Design the latching lever of a hand-turned valve. Datum is its pivot, a 3.97 mm pin; "out" is away from the stem.

- Hub slot: 10.5 wide, its back 4 behind the pivot with 2.1 corners, its roof 5.5 above and ending 9 out. Back and roof are to stop the lever at rest and at 11.5° lift. The hub's underside is 7 below.
- Latch plate: top 7.5 below, with through notches 11.2 wide from 8.4 to 13.5 out. At rest the lever engages at least 1.5 deep; lifted, it clears the plate.
- Spring: 6.5 across and 12.2 long at rest, pushing down on the lever with 31 N. Its upper end bears on the hub 5.7 out and 6.5 up.
- Grip: M10 thread, 28 deep, seated 85 from the pivot.

Someone may lean on the grip with 150 N, 132 out, down or sideways. 400 a year.

Leaning down is the hard case. The load turns the lever about its pin until the heel, about 5.2 mm below it, pushes on the hub with 3.8 kN. I therefore use tempered 420, with 650 MPa yield.

Rod and stud are turned, 12 mm and M10, with a 24 mm head left at the end. From that head the tang, 10.35 mm thick, and the tooth are milled. Beside the spring's pocket about 95 mm³ remain: 150 × 126/95 = 200 MPa. A 2.6 mm fillet strengthens the corner where the tang's top is cut away to lift under the roof.

The rod rises 4.5° at rest. The tooth then hangs 1.8 to 2.4 mm into the notch, and at full lift it stands 0.5 mm over the plate.

The tail is tapered to clear the slot's round corners. Behind the pin, where the pin presses, it is about 1.6 mm thick, at roughly 150 MPa shear. A 6.8 mm pocket, open upward, holds the spring.

The model, in FreeCAD:

```python
"""Lever, drawn along z from the pivot at the origin, with x downward."""

from math import radians, tan

import FreeCAD as App
import Part
from FreeCAD import Vector

M10 = 10
HUB_L = 40
HUB_GAP = 0.5
HUB_PITCH = 22
PIVOT_H = 7
SLOT_W = 10.5
SLOT_FROM = 7
ROOF_H = 12.5
PIVOT_HOLE = 4
LEVER_D, LEVER_L, LEVER_RISE, LIFT = 12, 85, 4.5, 11.5
TANG_D, TANG_W, TANG_L, TANG_R, TANG_FILLET = 24, SLOT_W - 0.15, 12.5, 4, 2.6
TAIL, TAPER, TAPER_FROM, TAPER_TO = Vector(-1.5, 0, -3.4), 30, 0.8, 5  # the tail clears the corners of the slot
TAIL_W = TANG_W - 2 * (TAPER_TO - TAPER_FROM) * tan(radians(TAPER))
HEEL_FROM, HEEL_TO, LAND_FROM, TOOTH_FROM, TOOTH_SOLE, TOOTH_CLEAR = 0.7, 3, 4, 9, 12, 0.5
SPRING_AT, SPRING_HOLE, SPRING_FLOOR = 6.2, 6.8, 6.2
STUD_L, RELIEF_D, RELIEF_W = 25, 8, 3

X, Y, Z = Vector(1, 0, 0), Vector(0, 1, 0), Vector(0, 0, 1)


def polygon(points):
    """The flat face with these corners."""
    return Part.Face(Part.makePolygon(points + points[:1]))


def on_lever(out, up, lift=0):
    """The point of the lever that lies so far out from the pivot and above it, at that lift."""
    return App.Rotation(Y, LEVER_RISE + lift).multVec(Vector(-up, 0, out))


def tang_block():
    """The heel rests on the back of the hub's slot, so the tooth hangs free in its notch. The land meets the roof at full lift."""
    back, roof, over_plate = SLOT_FROM - HUB_PITCH / 2, ROOF_H - PIVOT_H, TOOTH_CLEAR - HUB_GAP - PIVOT_H
    land, throat, root = on_lever(LAND_FROM, roof, LIFT), on_lever(TANG_L, roof, LIFT), on_lever(TOOTH_FROM, -PIVOT_H)
    heel = [on_lever(back, up - PIVOT_H) for up in (HEEL_TO, HEEL_FROM)]
    tooth = [on_lever(out, over_plate, LIFT) for out in (TOOTH_SOLE, TANG_D)]
    outline = polygon([Vector(-TANG_D / 2, 0, tooth[1].z), Vector(-TANG_D / 2, 0, throat.z), throat, land,
                       Vector(land.x, 0, -TAPER_FROM), TAIL, *heel, on_lever(0, -PIVOT_H), root, *tooth])
    block = outline.translated(Y * (-TANG_D / 2)).extrude(Y * TANG_D)
    corners = [e for e in block.Edges
               if any(e.CenterOfMass.distanceToPoint(corner) < 1e-4 for corner in (throat, root))]
    return block.makeFillet(TANG_FILLET, corners)


rod, end, tang = LEVER_D / 2, LEVER_L + STUD_L, tang_block()
profile = [(0, -TAPER_TO), (TANG_D / 2, -TAPER_TO), (TANG_D / 2, TANG_L),
           (rod, TANG_L), (rod, LEVER_L), (RELIEF_D / 2, LEVER_L), (RELIEF_D / 2, LEVER_L + RELIEF_W),
           (M10 / 2, LEVER_L + RELIEF_W), (M10 / 2, end - 1), (M10 / 2 - 1, end), (0, end)]
lever = polygon([Vector(x, 0, z) for x, z in profile]).revolve(Vector(0, 0, 0), Z, 360)

# the flats of the tang and the taper of its tail
cheek = Part.makeBox(2 * TANG_D, LEVER_D, HUB_L, Vector(-TANG_D, TANG_W / 2, TANG_L + TANG_R - HUB_L))
cheek = cheek.makeFillet(TANG_R, [e for e in cheek.Edges if e.Length > HUB_L + 1])
taper = polygon([Vector(-TANG_D, TAIL_W / 2, -TAPER_TO), Vector(-TANG_D, TANG_W / 2, -TAPER_TO),
                 Vector(-TANG_D, TANG_W / 2, -TAPER_FROM)]).extrude(X * (2 * TANG_D))
for side in (cheek, taper):
    lever = lever.cut(side).cut(side.mirror(Vector(0, 0, 0), Y))

# the outline of the tang
around = Part.makeBox(2 * TANG_D, 2 * TANG_D, 2 * (TANG_L + TANG_R), Vector(-TANG_D, -TANG_D, -TANG_L - TANG_R))
lever = lever.cut(around.cut(tang))

# the holes for the pivot and the spring
lever = lever.cut(Part.makeCylinder(PIVOT_HOLE / 2, TANG_D, Vector(0, -TANG_D / 2, 0), Y))
lever = lever.cut(Part.makeCylinder(SPRING_HOLE / 2, TANG_D, Vector(SPRING_FLOOR, 0, SPRING_AT), -X))

result = lever.removeSplitter()
Part.show(result)
```
